In a self-adjusting brake strut a 13 mm tube turns a little at a time; this part stays still on it and holds one end of a bow spring and, on the opposite side, a heat-sensitive strip. Measured back from a stop ring 14.8 mm across, a 14.5 mm collar begins at 24 mm; the spring's end, with a slot 1.8 mm long and 4.8 mm wide, seats at 11.4 mm, 8 mm from the axis, and its 1.4 × 0.35 mm tongue crosses 4.7 mm above that seat; the 0.7 mm strip lies flat, 8.5 mm from the axis, with two slots 1.7 mm long and 4.4 mm wide, centred 7.9 mm apart about 12.2 mm. The spring pushes toward the ring with 21 N, the strip's cross bar 47 mm away may tilt by 0.5 mm at most, and 200,000 a year must stand 200 °C and road salt.

Everything this part holds can be folded out of one sheet, so it is a 1 mm DC01 blank, pierced, folded, wrapped round a mandrel and zinc plated. The bore is 13.15 mm and the length 23.7 mm. That leaves 0.3 mm of end play between ring and collar. Under the spring's thrust the sleeve bears on the tube 45° to either side of the lug in front, where the wall is notched, and 54° to either side of the flat's middle behind. The gap of 0.075 mm all round thus allows 0.075/cos 45° + 0.075/cos 54° = 0.23 mm of tilt over the length, which moves the strip's bar by 0.23 × 47/23.7 = 0.46 mm. That is within the 0.5 mm, but with so little to spare that 13.15 mm is the most the plated bore may measure.

The wall opposite the spring is flattened to seat the strip, and the open seam lies under it. Two tabs 4 mm wide are folded out of windows there, pass through the strip's slots and are splayed over it.

The spring's lug is cut from a notch in the front edge and folded up, 4.6 mm wide to enter the 4.8 mm slot. It ends in two prongs 1.6 mm apart. The tongue drops between them, and they are then pinched over it.

The part in CadQuery (millimetres):

```python
"""Sleeve."""

import cadquery as cq
from math import copysign, cos, radians, sin

NUT_D = 13
WIRE, RING_X = 1.2, 14.9
T, FOLD_R, CORNER_R = 1, 0.5, 1
SLEEVE_SEAT = 8
LUG_W = 4.6
EYE_W, EYE_H, PRONG_L = 1.6, 0.7, 1.9  # the lug ends in two prongs, pinched over the spring's tongue once it lies between them
PRONG_W, PINCH_AT, PINCH, PINCH_R = (LUG_W - EYE_W) / 2, 0.5, 30, 0.2
LEAF_X = 49.7
LEAF_T = 0.35
LEAF_R = 4 * LEAF_T  # the least that hard strip bears
SPAN = 46
TAIL_L = 4
TAIL_ANGLE = 30
TONGUE_DIP = 10
LEAF_SLOT_X = SPAN / 2 + 0.1
LEAF_SLOT_W = 1.8
LUG_X = LEAF_SLOT_X - LEAF_SLOT_W / 2 + T / 2 + 0.1
SLEEVE_X, SLEEVE_L, SLEEVE_BORE = RING_X + WIRE / 2, 23.7, NUT_D + 0.15  # close, or the spring's thrust tilts the heat strip's bar too far
FLAT_Y, FLAT_ANGLE = 8.5, 54
LUG_ANGLE, LUG_NOTCH, SEAM_L = 45, 33, 0.9  # the seam lies under the heat strip
TAB_X, TAB_PITCH, TAB_W, TAB_SPLAY, TAB_L = 12.2, 8.4, 4, 35, 1.4
WINDOW_L, WINDOW_ANGLE, RELIEF = 6, 42, 0.8


def sind(angle):
    return sin(radians(angle))


def cosd(angle):
    return cos(radians(angle))


LEAF_MID = LEAF_R + LEAF_T / 2
FOLD_MID = FOLD_R + T / 2
CORNER_MID = CORNER_R + T / 2
LOOP_X = SPAN / 2 + TAIL_L * cosd(TAIL_ANGLE)
TONGUE_Y = LEAF_T / 2 + 2 * LEAF_MID + TAIL_L * sind(TAIL_ANGLE)
TONGUE_ROOT = (LOOP_X - LEAF_MID * sind(TONGUE_DIP), TONGUE_Y - LEAF_MID * (1 - cosd(TONGUE_DIP)))
LUG_H = TONGUE_ROOT[1] - (TONGUE_ROOT[0] - LUG_X) * sind(TONGUE_DIP) / cosd(TONGUE_DIP) - EYE_H / 2  # from the seat to the eye
PRONG_LEGS = [(PINCH_AT, PINCH, PINCH_R), (PRONG_L - PINCH_AT - radians(PINCH) * (PINCH_R + PRONG_W / 2), 0, 0)]
SHELL_R, FLAT_MID = SLEEVE_BORE / 2 + T / 2, FLAT_Y - T / 2
FLAT_HALF = (SHELL_R - CORNER_MID - (FLAT_MID - CORNER_MID) * cosd(FLAT_ANGLE)) / sind(FLAT_ANGLE)
SLOPE_L = (FLAT_MID - CORNER_MID) * sind(FLAT_ANGLE) - FLAT_HALF * cosd(FLAT_ANGLE)
LUG_HALF = (SHELL_R - CORNER_MID) * sind(LUG_ANGLE / 2) / cosd(LUG_ANGLE / 2)
WRAP = 180 - LUG_ANGLE - FLAT_ANGLE
UPPER_LEGS = [(LUG_HALF, LUG_ANGLE, CORNER_R), (LUG_HALF, WRAP, SLEEVE_BORE / 2), (SLOPE_L, FLAT_ANGLE, CORNER_R), (FLAT_HALF + TAB_W / 2, 0, 0)]
LOWER_LEGS = [(LUG_HALF, -LUG_ANGLE, CORNER_R), (LUG_HALF, -WRAP, SLEEVE_BORE / 2), (SLOPE_L + SEAM_L, 0, 0)]
SLEEVE_LUG_X = LEAF_X - LUG_X - SLEEVE_X
LUG_ROOT_X = SLEEVE_LUG_X + FOLD_MID + RELIEF
LUG_LEGS = [(RELIEF, -90, FOLD_R)]
SLEEVE_LUG = [(SHELL_R + FOLD_MID, LUG_W / 2), (SLEEVE_SEAT + LUG_H, LUG_W / 2)]
TAB_ROOT = TAB_PITCH / 2 - FOLD_MID - RELIEF
TAB_LEGS = [(RELIEF, -90, FOLD_R), (0, TAB_SPLAY, 0.2), (TAB_L, 0, 0)]


def both_sides(half):
    """The corners of an outline that is symmetric about x."""
    return half + [(x, -y) for x, y in reversed(half)]


def band(plane, start, heading, legs, thickness=T):
    """The section of bent sheet whose middle line leaves start at heading."""
    x, y = start
    path = [(x, y, heading)]  # ends of the runs, with the middle of each bend (None if straight) between them
    for straight, turn, radius in legs:
        if straight:
            x, y = x + straight * cosd(heading), y + straight * sind(heading)
            path += [None, (x, y, heading)]
        if turn:
            r = copysign(radius + thickness / 2, turn)
            cx, cy = x - r * sind(heading), y + r * cosd(heading)
            for angle in (heading + turn / 2, heading + turn):
                x, y = cx + r * sind(angle), cy - r * cosd(angle)
                path.append((x, y, angle))
            heading += turn

    def beside(station, offset):
        px, py, angle = station
        return px - offset * sind(angle), py + offset * cosd(angle)

    section = plane.moveTo(*beside(path[0], thickness / 2))
    for run, offset in ((path, thickness / 2), (path[::-1], -thickness / 2)):
        if offset < 0:
            section = section.lineTo(*beside(run[0], offset))
        for middle, end in zip(run[1::2], run[2::2]):
            if middle:
                section = section.threePointArc(beside(middle, offset), beside(end, offset))
            else:
                section = section.lineTo(*beside(end, offset))
    return section.close()


def sector(x, first, last):
    """A wedge from the axis between two angles."""
    corners = [(0, 0), *[(NUT_D * cosd(a), NUT_D * sind(a)) for a in (first, last)]]
    return cq.Workplane("YZ", origin=(x, 0, 0)).polyline(corners).close()


def lug_plate(x, half, seat, prong_legs):
    """A lug for the bow spring, with the two prongs that close to an eye round its tongue."""
    plane = cq.Workplane("YZ", origin=(x, 0, 0))
    prong = band(plane, (seat + LUG_H, -(EYE_W + PRONG_W) / 2), 0, prong_legs, PRONG_W).extrude(T / 2, both=True)
    plate = cq.Workplane("YZ", origin=(x, 0, 0)).polyline(both_sides(half)).close().extrude(T / 2, both=True)
    return plate.union(prong).union(prong.mirror("XY"))


sleeve = (
    band(cq.Workplane("YZ"), (SHELL_R, 0), 90, UPPER_LEGS).extrude(SLEEVE_L)
    .union(band(cq.Workplane("YZ"), (SHELL_R, 0), -90, LOWER_LEGS).extrude(SLEEVE_L))
)

for x in (TAB_X + TAB_ROOT, TAB_X - TAB_ROOT - WINDOW_L):  # windows
    sleeve = sleeve.cut(sector(x, 180 - WINDOW_ANGLE, 180 + WINDOW_ANGLE).extrude(WINDOW_L))

# tabs, splayed over the heat strip
tab = band(cq.Workplane("XY", origin=(TAB_X, 0, 0)), (TAB_ROOT, -FLAT_MID), 0, TAB_LEGS).extrude(TAB_W / 2, both=True)
sleeve = sleeve.union(tab).union(tab.mirror("YZ", (TAB_X, 0, 0)))

# the lug is cut from here
sleeve = sleeve.cut(sector(0, -LUG_NOTCH, LUG_NOTCH).extrude(LUG_ROOT_X))
fold = band(cq.Workplane("XY"), (LUG_ROOT_X, SHELL_R), 180, LUG_LEGS).extrude(LUG_W / 2, both=True)
sleeve = sleeve.union(fold).union(lug_plate(SLEEVE_LUG_X, SLEEVE_LUG, SLEEVE_SEAT, PRONG_LEGS))

result = sleeve
```
